Where a robot's cable sleeve enters the hollow lower arm, it needs an anchor, so that the loop over the shoulder keeps its length.

Datum: the shoulder axis; x across the arm, z up along it, heights from the floor of the arm's round recess. Four spacers for M6 screws stand at x ±43, z 32 and 72, with their tops 18 mm above the floor. The recess is Ø304, but at the top a window 192 mm wide opens from z 100 upward, and the sleeve leaves through it.

A bought saddle clamp for the 45 mm sleeve must sit at z 126 with the sleeve along z. It takes two M6 screws at x ±33, driven from the front; behind, there's room for nuts. The loop weighs under 3 kg; allow 200 N in any direction for snatching. Heat and grit get in. Build 300 yearly.

The clamp's place is 54 mm beyond the nearest spacers, so the anchor is a small cantilever. I make it a flat plate of 3 mm S355, laser-cut, drilled and powder-coated.

It is 106 mm wide and 122 long, from z 18 to z 140. That surrounds all six holes and supports the saddle's full 28 mm width. A 200 N pull away from the arm bends it most at the upper spacers: 200 × 54 over 139 mm³, less the two holes, gives 78 MPa, well inside what S355 bears.

Four 6.6 mm holes fit the spacers. The two at the clamp are 8.7 mm for self-clinching M6 nuts, because 3 mm of sheet has too little thread of its own. They are pressed in from behind, where the 18 mm gap has room for them, and a fitter then needs a key on the front only. Corners are rounded at R6 beside the moving sleeve.

CAD program (CadQuery, mm):

```python
"""Shoulder plate. x and z run as in the brief; y points out of the recess, whose floor lies at y 116."""

import cadquery as cq

ARM_LENGTH = 850
BRACKET_T = 3
CLINCH = {4: (5.4, 7.9, 2), 6: (8.7, 11, 4)}  # self-clinching nuts: hole, body, height
CLEARANCE = {3: 3.4, 4: 4.5, 5: 5.5, 6: 6.6, 8: 9, 10: 11, 12: 13.5, 16: 17.5, 20: 22}
CLAMP_PITCH = 66
SPACER_H = 18
ARM_RECESSES = ((0, 304, 116), (ARM_LENGTH, 216, 162))  # z, diameter, floor
SHOULDER_PLATE, SHOULDER_PLATE_Z, SHOULDER_POSTS, SHOULDER_CLAMP_Z = (106, 122), 79, [(x, z) for x in (-43, 43) for z in (32, 72)], 126


def side(y):
    """The plane at y, with sketch axes x and z."""
    return cq.Workplane("XZ", origin=(0, y, 0))


SHOULDER_PLATE_Y = ARM_RECESSES[0][2] + SPACER_H

plate = (
    side(SHOULDER_PLATE_Y)
    .center(0, SHOULDER_PLATE_Z)
    .rect(*SHOULDER_PLATE)
    .extrude(-BRACKET_T)
    .edges("|Y")
    .fillet(6)
)

# Laser-cut holes through the sheet
plate = (
    plate.copyWorkplane(side(SHOULDER_PLATE_Y))
    .pushPoints(SHOULDER_POSTS)
    .circle(CLEARANCE[6] / 2)
    .cutBlind(-BRACKET_T)
)

# clinch nuts
plate = (
    plate.copyWorkplane(side(SHOULDER_PLATE_Y))
    .pushPoints([(x * CLAMP_PITCH / 2, SHOULDER_CLAMP_Z) for x in (-1, 1)])
    .circle(CLINCH[6][0] / 2)
    .cutBlind(-BRACKET_T)
)

result = plate
```
